A dispenser's nozzle head drops into this holder, which the user shifts with one finger between two settings 2.25 mm apart.

- Datum: in the fixed arm, at half its height, 3 mm left of the face that the holder slides on, and abreast of the row's middle; x forward, y right, z up. Positions are for the front setting; trim adds ±1 mm.
- Head: 88 x 11 mm, corners R3.5, centred on y = 15. Below z = -2 it narrows to 84 mm. It lifts out upward; a sprung ball catch, 4 x 5 mm, must hold it down and against one wall.
- The holder slides on the arm's face y = 3 (z = ±9) and on a track at z = 11.5.
- Two M3 shoulder screws from the arm, at x = -14 and 22, z = 0.
- From the front: a 5 mm spindle, y = -4, z = 18, ending at x = 23.5, notched at x = 29 and grooved for a stop at x = 35. From behind: a 3 mm pin, y = -4, z = 15, ending at x = -40.
- Left of y = 3, stops stand at x = -52.25 and 39.
- The rear face carries a 9 x 10 mm sensor flag.
- 20 N down on the nozzles; ethanol.
- 300 a year.

The holder is a pocket beside the arm and a saddle over it, milled in one piece of aluminium so that both move as one.

The pocket is 0.3 mm wider and 0.5 mm longer than the head. Its outer wall, at y = 20.5, is the locating face, and a ball catch in the inner wall presses the head against it. At z = -2 the pocket narrows to 84.3 mm, which leaves a ledge at each end to take the 20 N.

The saddle runs from x = -49 to 38, so step and trim just fit between the stops. A dip 6 mm deep with 45° ends gives the finger something to push either way.

Spindle and guide pin enter holes with 0.3 mm of play. Together they stop the saddle from lifting when the head is pulled out. Two threaded cross holes reach the spindle: M4 for a sprung ball that finds its notches, M3 for a dog screw that stops the travel. The shoulder screws thread into the 6.2 mm inner wall.

CAD program (FreeCAD, mm):

```python
"""Head holder."""

import FreeCAD as App
import Part
from FreeCAD import Vector

PRESS = 0.02
LOOSE = 0.3
CATCH_D = 4
GAP = 0.5
BAR_Y = (-9, 3)
BAR_HALF = 9
SIDE_T = 2.5
SADDLE_X = (-49, 38)
SADDLE_Z = BAR_HALF + SIDE_T
SADDLE_TOP = 25
KEEPERS = [(-14, 0), (22, 0)]
SADDLE_Y = (-10, 7)
SADDLE_DIP = 6
SADDLE_SEAT = (-33, 15)
KNOB_AXIS = (-4, 18)
SPINDLE_D = 5
GUIDE_PIN = (-4, 15)
DETENT_X = 29
DOG_X = 35
SPINDLE_HOLE = 16
HEAD_Y = 15
HEAD = (88, 11)
HEAD_R = 3.5
HEAD_NECK = 84
HEAD_SEAT = -2
HEAD_CATCH = (0, 3)


def pocket(length, z0, z1):
    """A pocket for the head, with rounded corners, between two heights."""
    width = HEAD[1] + LOOSE
    corner = Vector(-length / 2, HEAD_Y - LOOSE / 2 - width / 2, z0)
    box = Part.makeBox(length, width, z1 - z0, corner)
    return box.makeFillet(HEAD_R, [e for e in box.Edges if e.BoundBox.ZLength > 1])


def hole(x, y, z, way, d, depth):
    """A hole that starts at a point and runs that way into the part."""
    return Part.makeCylinder(d / 2, depth, Vector(x, y, z), Vector(*way))


back, front = SADDLE_X

# the saddle that a finger shifts
(a, b), dip = SADDLE_SEAT, SADDLE_TOP - SADDLE_DIP
outline = [
    (back, SADDLE_Z),
    (front, SADDLE_Z),
    (front, SADDLE_TOP),
    (b + SADDLE_DIP, SADDLE_TOP),
    (b, dip),
    (a, dip),
    (a - SADDLE_DIP, SADDLE_TOP),
    (back, SADDLE_TOP),
]
points = [Vector(x, SADDLE_Y[0], z) for x, z in outline]
saddle = Part.Face(Part.makePolygon(points + points[:1])).extrude(Vector(0, SADDLE_Y[1] - SADDLE_Y[0], 0))

block = Part.makeBox(48 - back, HEAD_Y + 9 - BAR_Y[1], BAR_HALF + SADDLE_Z, Vector(back, BAR_Y[1], -BAR_HALF))
body = saddle.fuse(block).removeSplitter()

body = body.cut(pocket(HEAD[0] + GAP, HEAD_SEAT, SADDLE_Z))
body = body.cut(pocket(HEAD_NECK + LOOSE, -BAR_HALF, HEAD_SEAT))

holes = [hole(x, BAR_Y[1], z, (0, 1, 0), 3, 8) for x, z in KEEPERS]
holes.append(hole(HEAD_CATCH[0], BAR_Y[1], HEAD_CATCH[1], (0, 1, 0), CATCH_D - PRESS, 8))
holes.append(hole(front, *KNOB_AXIS, (-1, 0, 0), SPINDLE_D + LOOSE, SPINDLE_HOLE))
holes.append(hole(back, *GUIDE_PIN, (1, 0, 0), 3 + LOOSE, 13))
for x, d in ((DETENT_X, 4), (DOG_X, 3)):
    holes.append(hole(x, SADDLE_Y[1], KNOB_AXIS[1], (0, -1, 0), d, SADDLE_Y[1] - KNOB_AXIS[0]))
for h in holes:
    body = body.cut(h)

result = body.removeSplitter()
Part.show(result)
```
